A car's sun visor hangs from the roof on this part, and its pivot pin turns in it. Take the swing axis and the roof's cabin face as datum, up positive. The pin tapers from 10 mm diameter at -8.5 mm to 8 mm at +7.5 mm. A coil spring, 11.2 mm outside, stands round it from +6 to +16 mm, under a 14 mm shim that must land on the part before the spring closes by 3 mm. The roof sheet and headliner, 3 mm thick together, end 14.5 mm from the axis in an edge turned up to +7 mm, which the part reaches behind. Opposite, 15.5 mm from the axis, an M5 countersunk screw (ISO 10642) enters a nut plate at +2 mm. The roof opening is 24 mm wide. The cabin side may cover 35 x 52 mm, with an edge radius of at least 3.2 mm. Loads are 200 N downward and a 10.4 N m tilting moment, at up to 85 °C; 150,000 are needed a year.

Pin, spring, sheet edge and screw all meet within 50 mm, so one moulding in glass-filled PBT carries them; it stays stiff in a hot roof. The plate is 30.5 x 46 x 4.5 mm with a 3.2 mm cabin edge, dished 1.5 mm on the roof side to even the wall.

The claw is about 14 mm wide. A solid one would sink and cool slowly, so it has two cheeks and two inner ribs over a 2 mm web. Its throat is 9 mm high at the root for the turned-up edge and 3.5 mm at the lip for the sheet. It widens to one side, where a slide leaves. Its upper corners have a radius of only 1.5 mm, so that the root runs straight to +7.5 mm and clears the turned-up edge. A 3.5 mm radius would begin at +5.5 mm and bite up to 0.3 mm into the edge's tip at +7 mm.

The socket's bore follows the pin's taper, then opens into an 11.6 mm well whose floor seats the spring. The socket ends at +14.5 mm, so the shim lands after 1.5 mm. A boss above the countersunk hole reaches the nut plate, so the screw clamps solid plastic.

The model, in CadQuery:

```python
"""Bracket. The swing axis is z; the roof's cabin face lies at z = 20.5 (ROOF_Z), and the claw points to -y."""

import cadquery as cq

DRAFT = 0.75
ROD_D = 10
SOCKET_Z, TIP_Z, TIP_D = 35, 44, 8
TAPER_Z, TAPER_END = 12, 28  # the pin's cone runs on past its tapered seat at both ends, so that it can bed in
COIL_Z, WELL_D = 26.5, 11.6  # it stands in a well of the socket
PLATE_W, PLATE_L, PLATE_R, PLATE_Y, PLATE_Z, PLATE_T = 30.5, 46, 9.5, 2, 16, 4.5
PLATE_EDGE_R = 3.2  # least radius where a head can strike
PLATE_RIM, DISH = 2.5, 1.5
ROOF_Z = PLATE_Z + PLATE_T
SCREW_Y, SCREW_HOLE, BOSS_D, BOSS_H = 15.5, 5.5, 10.5, 3.5  # M5 clearance
SINK_D = 11.2  # an ISO 10642 M5 head lies flush on the cabin side
SINK_Z = PLATE_Z + (SINK_D - SCREW_HOLE) / 2
SOCKET_D, MOUTH_D, MOUTH_Z, MOUTH_R = 14, 13, 13, 1
RELIEF_Y, RELIEF_L, RELIEF_H = 6, 29, 0.5
LUG_Y, LUG_L, LUG_OUT, LUG_T = 1, 10, 1, 1.2
LUG_BASE_L, LUG_NOTCH_L = 20, 5
GUSSETS_Y, GUSSET_L, GUSSET_H, GUSSET_T = [-8.5, -11.5], 5, 3, 1
CLAW_W, CLAW_RIB, CLAW_FLOOR, CLAW_ROOT = 14, 1.6, 2, -14.5
CLAW_SIDE = [(18, 17), (17.9, 22), (8.5, 22), (8.2, 33), (-6, 33), (-9, 38), (-22, 38), (-28.8, 31), (-29, 17)]  # y, z
THROAT = [(CLAW_ROOT, ROOF_Z), (CLAW_ROOT, 29.5), (-21, 29.5), (-27, 24), (-31, 24), (-31, ROOF_Z)]  # y, z; takes the roof sheet
THROAT_MIDDLE, THROAT_R, CLAW_R = (-20, 25), 1.5, 7  # THROAT_R begins above the sheet's turned-up edge


def post(length, width, root, tip, x=0, y=0):
    """A rib or block that narrows by the draft from z = root to z = tip."""
    return cq.Workplane("XY", origin=(x, y, root)).rect(length, width).extrude(tip - root, taper=DRAFT)


def throat():
    """The room under the bracket's claw. It widens towards +x, where its slide leaves."""
    mid_y, mid_z = THROAT_MIDDLE
    sections = []
    for x, size in ((-CLAW_W / 2 - 1, 1), (PLATE_W * 1.3, 1.1)):
        points = [cq.Vector(x, mid_y + (y - mid_y) * size, mid_z + (z - mid_z) * size) for y, z in THROAT]
        section = cq.Wire.makePolygon(points, close=True)
        top = sorted(section.Vertices(), key=lambda v: v.Z)[-2:]
        sections.append(section.fillet2D(THROAT_R, top))
    return cq.Solid.makeLoft(sections)


floor, pitch = ROOF_Z - DISH, (CLAW_W - CLAW_RIB) / 3
cheek = 1.5 * pitch

web = (
    cq.Workplane("YZ")
    .polyline(
        [
            (CLAW_ROOT + CLAW_FLOOR + 0.3, floor),
            *[(y + dy, z + CLAW_FLOOR) for (y, z), dy in zip(THROAT[1:5], (CLAW_FLOOR, -1, -1, 0))],
            (THROAT[4][0], floor),
        ]
    )
    .close()
    .extrude(cheek, both=True)
    .edges("|X and >Z")
    .fillet(THROAT_R + CLAW_FLOOR / 2)
)
side = (
    cq.Workplane("YZ")
    .polyline(CLAW_SIDE)
    .close()
    .extrude(CLAW_W, both=True)
    .edges("|X and >Z")
    .fillet(CLAW_R)
)

# two cheeks, and two ribs between them
ribs = web
for way in (1, -1):
    ribs = ribs.union(post(CLAW_RIB + 0.3, 70, floor, TIP_Z, way * cheek))
    ribs = ribs.union(post(CLAW_RIB + 0.1, 30, floor, TIP_Z, way * 0.5 * pitch, -20))
ribs = ribs.intersect(side).cut(
    cq.Workplane("XY", origin=(0, CLAW_ROOT - PLATE_L, PLATE_Z))
    .box(PLATE_W, PLATE_L, PLATE_T, centered=(True, False, False))
)

bracket = (
    cq.Workplane("XY", origin=(0, PLATE_Y, PLATE_Z))
    .rect(PLATE_W, PLATE_L)
    .extrude(PLATE_T)
    .edges("|Z")
    .fillet(PLATE_R)
    .faces("<Z")
    .edges()
    .fillet(PLATE_EDGE_R)
)
dish = (
    cq.Workplane("XY", origin=(0, PLATE_Y, floor))
    .rect(PLATE_W - 2 * PLATE_RIM, PLATE_L - 2 * PLATE_RIM)
    .extrude(DISH)
    .edges("|Z")
    .fillet(PLATE_R - PLATE_RIM)
    .intersect(
        cq.Workplane("XY", origin=(0, CLAW_ROOT + 0.5, 0))
        .box(PLATE_W, PLATE_L, 2 * ROOF_Z, centered=(True, False, False))
    )
)
bracket = (
    bracket.cut(dish)
    .edges()
    .filter(lambda e: abs(e.Center().z - floor) < 1e-4)
    .fillet(DISH * 0.6)
)

# reliefs for a trim tool
bracket = bracket.cut(
    cq.Workplane("XY", origin=(0, RELIEF_Y, ROOF_Z))
    .pushPoints([(way * PLATE_W / 2, 0) for way in (1, -1)])
    .box(PLATE_RIM, RELIEF_L, 2 * RELIEF_H)
)

lug_x = -PLATE_W / 2 + PLATE_RIM / 2
for out, length in ((LUG_OUT / 2, LUG_BASE_L), (LUG_OUT, LUG_L)):  # stepped locating lug
    lug_w = PLATE_RIM / 2 + out
    bracket = bracket.union(
        cq.Workplane("XY", origin=(lug_x - lug_w, LUG_Y, ROOF_Z - LUG_T))
        .box(lug_w, length, LUG_T, centered=(False, True, False))
    )
bracket = bracket.cut(
    cq.Workplane("XY", origin=(lug_x, LUG_Y, floor))
    .box(PLATE_RIM, LUG_NOTCH_L, DISH, centered=(False, True, False))
)

bracket = bracket.union(ribs)

socket = (
    cq.Workplane("XZ")
    .polyline(
        [
            (0, MOUTH_Z),
            (MOUTH_D / 2, MOUTH_Z),
            (SOCKET_D / 2 + 0.4, PLATE_Z),
            (SOCKET_D / 2 + 0.4, floor),
            (SOCKET_D / 2, SOCKET_Z),
            (0, SOCKET_Z),
        ]
    )
    .close()
    .revolve(360, (0, 0, 0), (0, 1, 0))
    .faces("<Z")
    .edges()
    .fillet(MOUTH_R)
)
bracket = bracket.union(socket)

for y in GUSSETS_Y:
    for way in (1, -1):
        bracket = bracket.union(
            cq.Workplane("XZ", origin=(0, y, 0))
            .polyline([(way * cheek, floor), (way * (cheek + GUSSET_L), floor), (way * cheek, floor + GUSSET_H)])
            .close()
            .extrude(GUSSET_T / 2, both=True)
        )

boss = cq.Solid.makeCone(BOSS_D / 2 + 0.1, BOSS_D / 2, BOSS_H, cq.Vector(0, SCREW_Y, floor))
screw = (
    cq.Workplane("XZ", origin=(0, SCREW_Y, 0))
    .polyline(
        [
            (0, PLATE_Z),
            (SINK_D / 2, PLATE_Z),
            (SCREW_HOLE / 2, SINK_Z),
            (SCREW_HOLE / 2 + 0.1, floor + BOSS_H),
            (0, floor + BOSS_H),
        ]
    )
    .close()
    .revolve(360, (0, 0, 0), (0, 1, 0))
)
bracket = bracket.union(cq.Workplane(obj=boss)).cut(screw)

well = cq.Solid.makeCone(WELL_D / 2, WELL_D / 2 + 0.1, SOCKET_Z - COIL_Z, cq.Vector(0, 0, COIL_Z))
socket_bore = cq.Solid.makeCone(ROD_D / 2, TIP_D / 2, TAPER_END - TAPER_Z, cq.Vector(0, 0, TAPER_Z))
bracket = (
    bracket.cut(cq.Workplane(obj=well))
    .cut(cq.Workplane(obj=socket_bore))
    .cut(cq.Workplane(obj=throat()))
)

result = bracket
```
